A heavy transporter has two box beams side by side as its backbone. This part ties them at mid-length and carries three instruments.

- Beam faces 400 mm apart; beams from 70 to 370 mm above the floor; welded steel frame
- Two cameras on one side, on the centre line, 115 and 335 mm above the floor; bodies 44 mm wide
- An inertial unit on the other side, 225 mm above the floor, 60 mm wide
- Each instrument has two M4 threads, 10 mm deep, 28 mm apart on a level line, in the face that meets this part
- Other cross members near the axles take the beams' main twist
- Indoor use, painted with the frame; 30 a year

The instruments need a flat, stiff seat on the centre line, and the beams need a tie, so one upright plate does both jobs. I cut it by laser from 8 mm S355, 400 × 300, to fill the space between the beams and weld to both.

Two windows of 110 × 170 leave a middle strip 120 wide. That holds the 60 mm inertial unit and the 44 mm cameras with room beside them. The windows also take 2.3 kg out of a 7.5 kg plate. Their corners have a radius of 20.

Six 4.5 mm holes lie 14 either side of the centre line, at the three given heights. They are drilled, being smaller than the plate is thick. Screws come from the far side: an M4 × 16 passes the plate and has 8 mm left for the instrument's thread.

CAD program (FreeCAD, mm):

```python
"""Centre plate. The middle diaphragm, which carries both cameras and the inertial unit.

Drawn lying flat: x runs across the vehicle from the centre line, and y is the height above the floor."""

import FreeCAD as App
import Part
from FreeCAD import Vector

BEAM, BEAM_X, BEAM_Z = (100, 300, 8), 250, (70, 370)
BEAM_IN = BEAM_X - BEAM[0] / 2
WEB_T = 8
CAMERA_Z = (115, 335)
CAMERA_SCREW = 14
IMU_Z = 225
CLEAR = {2.2: 2.4, 3: 3.4, 4: 4.5, 5: 5.5, 6: 6.6, 8: 9, 10: 11, 12: 13.5, 16: 17.5}  # ISO 273 medium
BOTH = (-1, 1)


def oblong(size, radius, at, z):
    """Rounded blocks about the given points, up from height z."""
    length, width, height = size
    blocks = []
    for x, y in at:
        block = Part.makeBox(length, width, height, Vector(x - length / 2, y - width / 2, z))
        upright = [e for e in block.Edges if e.BoundBox.ZLength > height / 2]
        blocks.append(block.makeFillet(radius, upright))
    return blocks


def boss(d, z0, z1, at):
    """Cylinders from z0 to z1."""
    return [Part.makeCylinder(d / 2, z1 - z0, Vector(x, y, z0)) for x, y in at]


plate = Part.makeBox(2 * BEAM_IN, BEAM_Z[1] - BEAM_Z[0], WEB_T, Vector(-BEAM_IN, BEAM_Z[0], -WEB_T / 2))
windows = oblong((110, 170, 2 * WEB_T), 20, [(side * 115, 235) for side in BOTH], -WEB_T)
holes = boss(CLEAR[4], -WEB_T, WEB_T, [(side * CAMERA_SCREW, z) for side in BOTH for z in (*CAMERA_Z, IMU_Z)])

result = plate.cut(windows + holes)
Part.show(result)
```
